- Four of these fix the root of each drone arm between two hub plates.
- Plate faces: 57 mm apart, each with a 5.5 mm hole on the post's axis. Plates are 2 mm thick.
- The post passes upright through the arm's thin tube and the plastic cuff round it. Both are bored to suit the post and bonded to it.
- The plates must clamp the post and never squeeze the cuff, which is 0.25 mm short of each plate, or the tube inside it.
- Post axes: 107 and 177 mm from the hub's centre, 13 mm either side of the arm's middle.
- Load: a rotor lifts with 95 N, 1,000 mm from the hub's centre.
- Vibration in flight.
- 640 a year.

The post is a spacer that must hold 57 mm exactly, so that the plates bear on metal and leave the cuff free. I saw it from 8 mm bright 6061 bar and face it at both ends. The outside needs no turning.

A 4.2 mm bore runs right through and is tapped M5 for 10 mm at each end. One drill size serves both threads, and the bore saves weight. An M5 × 10 screw through a 2 mm plate fills 8 mm of thread.

Taken as a pure pull and push along the posts, the outer pair shares 95 × 893 / 70 = 1,212 N, or 606 N each. The metal round the thread is 30.6 mm², so the stress is 20 MPa. The ends have 0.3 mm chamfers, so they enter the glued bores cleanly.

The model, in build123d:

```python
"""Root post."""

from build123d import *

EDGE_BREAK = 0.3
PITCH = {2.5: 0.45, 3: 0.5, 4: 0.7, 5: 0.8, 6: 1.0}
PLATE_T, LOWER_Z, UPPER_Z = 2, 188, 247  # undersides
POST_D = 8
POST_THREAD_L = 10
UP = (Align.CENTER, Align.CENTER, Align.MIN)
LOWER_TOP = LOWER_Z + PLATE_T
POST_L = UPPER_Z - LOWER_TOP
diameter = POST_D
length = POST_L
thread = 5
thread_l = POST_THREAD_L
edge = EDGE_BREAK

with BuildPart() as post:
    Cylinder(diameter / 2, length, align=UP)
    chamfer(post.edges().filter_by(GeomType.CIRCLE), edge)
    Hole((thread - PITCH[thread]) / 2)
    with Locations((0, 0, 0), (0, 0, length - thread_l)):
        Cylinder(thread / 2, thread_l, align=UP, mode=Mode.SUBTRACT)

result = post.part
```
